This lid closes a pool cleaner's motor housing and carries the pump motor upright. Datum: machine centre, z from the floor.

- Housing flange at z = 84: 102 x 254 mm with O-ring; 3.5 mm screws at x = ±46.5, y = ±25 and ±75, and at x = ±41, y = ±121; 3.5 mm pegs at (46.5, 88) and (-46.5, -88).
- Motor: 63 mm across, 84 long, mounting face up at z = 162; pilot 22 mm, four M4 on a 44 mm circle, their screws put in from above with bonded sealing washers, 8 mm shaft. It gives 75 W from 86 W. Two 8 x 22 x 7 seals go on the shaft; the impeller starts at z = 187.
- Four ribs of the outlet duct centre on the lid at z = 159, reaching in to a radius of 36.8 mm.
- An M16 cable socket with a flange gasket at (0, -62), and two foam blocks at y = ±110 with slots 2.6 x 7.6 mm, 21 deep, at (±18, ±100).
- Filter baskets begin 56 mm from the middle.

Watertight at 3 m; 20,000 a year.

The pump motor is longer than the housing is deep, so the lid grows a tower round it. Water outside the tower carries off the motor's 11 W of heat.

It is glass-filled PBT, stiff and stable in water, made in a two-plate mould. The tower's wall is 4 mm, with about 1 mm of room round the motor at its top. Outside it is about 73 mm across there, so the duct's ribs centre on it with 0.3 mm to spare.

At the top a 2.5 mm web separates the motor's pilot from the seals, which stop on it. One piece thus aligns motor, seals and duct.

The roof lies at z = 106 and is 3.5 mm thick, with ribs down to the 4 mm flange. At 3 m it sees about 8.5 MPa, worked as a flat strip 68 mm wide.

One peg enters a round hole and the other a slot, so shrinkage can't jam them. Thin upright pegs on the roof hold the foam blocks.

The part in FreeCAD (millimetres):

```python
"""Motor box lid."""

import math
import FreeCAD as App
import Part
from FreeCAD import Vector

DRAFT = 0.6
CLEAR = 4
BOX_X = 34
BOX_Y = 110
BOX_TOP = 84
BOX_WALL = 4
ROOF_Z = 106
ROOF_T = 3.5
PUMP_Z = 162
FLANGE_X = 51
FLANGE_Y = 127
BOX_SCREWS = [(way * x, y) for way in (1, -1) for x, y in ((41, -121), (46.5, -75), (46.5, -25), (46.5, 25), (46.5, 75), (41, 121))]
BOX_DOWELS = [(46.5, 88), (-46.5, -88)]
SEAL_OD, SEAL_W, PUMP_SEAT = 22, 7, 5.2  # ISO 6194 seals, two on the pump motor's shaft, with grease between them
PUMP_D = 63
PUMP_PCD = 44
PUMP_PILOT = 22
SOCKET_Y = -62
FLOAT_Y = 110
FLOAT_PEGS = [(-18, -10), (18, -10)]
ENDS = (0, 180)  # front, rear
UP = Vector(0, 0, 1)


def tan(angle):
    return math.tan(math.radians(angle))


def bearing_of(a, b):
    return math.degrees(math.atan2(b[1] - a[1], b[0] - a[0]))


def rect(x0, x1, y0, y1, z=0, r=0):
    if not r:
        return Part.makePolygon([Vector(x, y, z) for x, y in ((x0, y0), (x1, y0), (x1, y1), (x0, y1), (x0, y0))])
    corners = ((x1 - r, y1 - r, 0), (x0 + r, y1 - r, 90), (x0 + r, y0 + r, 180), (x1 - r, y0 + r, 270))
    arcs = [Part.makeCircle(r, Vector(x, y, z), UP, a, a + 90) for x, y, a in corners]
    edges = []
    for arc, following in zip(arcs, arcs[1:] + arcs[:1]):
        edges += [arc, Part.LineSegment(arc.Vertexes[-1].Point, following.Vertexes[0].Point).toShape()]
    return Part.Wire(edges)


def peg(d, z0, z1, draft=DRAFT):
    """A round post or hole that is d across at z0 and narrows toward z1."""
    base, way, r, h = Vector(0, 0, z0), Vector(0, 0, z1 - z0), d / 2, abs(z1 - z0)
    return Part.makeCone(r, r - h * tan(draft), h, base, way) if draft else Part.makeCylinder(r, h, base, way)


def slab(x0, x1, y0, y1, z0, z1, r, draft=DRAFT):
    """A block of that outline at z0, which narrows toward z1."""
    e = abs(z1 - z0) * tan(draft)
    return Part.makeLoft([rect(x0, x1, y0, y1, z0, r), rect(x0 + e, x1 - e, y0 + e, y1 - e, z1, r - e)], True, True)


PUMP_SEAL_TOP = PUMP_SEAT + 2 * SEAL_W + 1


def box_slab(grow, z0, z1, draft=DRAFT):
    return slab(-BOX_X - grow, BOX_X + grow, -BOX_Y - 0.8 - grow, BOX_Y + 0.8 + grow, z0, z1, 5 + grow, draft)


tower = PUMP_D + 2 + 2 * (PUMP_Z - ROOF_Z) * tan(DRAFT)
lid = slab(-FLANGE_X, FLANGE_X, -FLANGE_Y, FLANGE_Y, BOX_TOP, BOX_TOP + BOX_WALL, 12, 1)
posts = [
    box_slab(BOX_WALL - 0.2, BOX_TOP + 1, ROOF_Z),
    peg(tower + 8, ROOF_Z, PUMP_Z + BOX_WALL),
    peg(SEAL_OD + 7, PUMP_Z + BOX_WALL, PUMP_Z + PUMP_SEAL_TOP),
]
float_peg = slab(-1.5, 1.5, -4, 4, ROOF_Z, ROOF_Z + 20, 1)
rib = Part.makeLoft([rect(BOX_X + 2, FLANGE_X - 1, -1.3, 1.3, BOX_TOP + 3), rect(BOX_X + 2, BOX_X + 4.5, -1, 1, ROOF_Z - 3)], True, True)
for end in ENDS:
    for x, y in FLOAT_PEGS:
        posts.append(float_peg.translated(Vector(x, FLOAT_Y + y, 0)).rotated(Vector(0, 0, 0), UP, end))
    for y in (-100, -50, 0, 50, 100):
        posts.append(rib.translated(Vector(0, y, 0)).rotated(Vector(0, 0, 0), UP, end))
lid = lid.multiFuse(posts).removeSplitter()

lid = lid.cut(box_slab(0, BOX_TOP, ROOF_Z - ROOF_T))
lid = lid.cut(peg(tower, ROOF_Z - ROOF_T, PUMP_Z))

# a web between the motor's pilot and the seals, which stop on it
holes = [
    peg(PUMP_PILOT + 0.1, PUMP_Z, PUMP_Z + 2.7, 0),
    peg(SEAL_OD - 6, PUMP_Z, PUMP_Z + PUMP_SEAT, 0),
    peg(SEAL_OD, PUMP_Z + PUMP_SEAL_TOP, PUMP_Z + PUMP_SEAT, 0),
    peg(SEAL_OD + 1, PUMP_Z + PUMP_SEAL_TOP, PUMP_Z + PUMP_SEAL_TOP - 1, 30),
]

# a hole and a slot for the box's dowels
holes.append(peg(3.6, BOX_TOP, BOX_TOP + BOX_WALL, 0).translated(Vector(*BOX_DOWELS[0], 0)))
a, b, c, d = (Vector(x, y, 0) for x, y in ((-0.6, -1.8), (0.6, -1.8), (0.6, 1.8), (-0.6, 1.8)))
slot = Part.Wire([
    Part.LineSegment(a, b).toShape(),
    Part.Arc(b, Vector(2.4, 0, 0), c).toShape(),
    Part.LineSegment(c, d).toShape(),
    Part.Arc(d, Vector(-2.4, 0, 0), a).toShape(),
])
slot = Part.Face(slot).extrude(Vector(0, 0, BOX_WALL))
slot.Placement = App.Placement(Vector(*BOX_DOWELS[1], BOX_TOP), App.Rotation(UP, bearing_of(*BOX_DOWELS)))
holes.append(slot)

for angle in (45, 135, 225, 315):
    hole = peg(4.4, PUMP_Z + BOX_WALL, PUMP_Z, 0).translated(Vector(PUMP_PCD / 2, 0, 0))
    holes.append(hole.rotated(Vector(0, 0, 0), UP, angle))
for x, y in BOX_SCREWS:
    holes.append(peg(CLEAR, BOX_TOP + BOX_WALL, BOX_TOP, 0).translated(Vector(x, y, 0)))
holes.append(peg(16.3, ROOF_Z, ROOF_Z - 4, 0).translated(Vector(0, SOCKET_Y, 0)))
for hole in holes:
    lid = lid.cut(hole)

result = lid.removeSplitter()
Part.show(result)
```
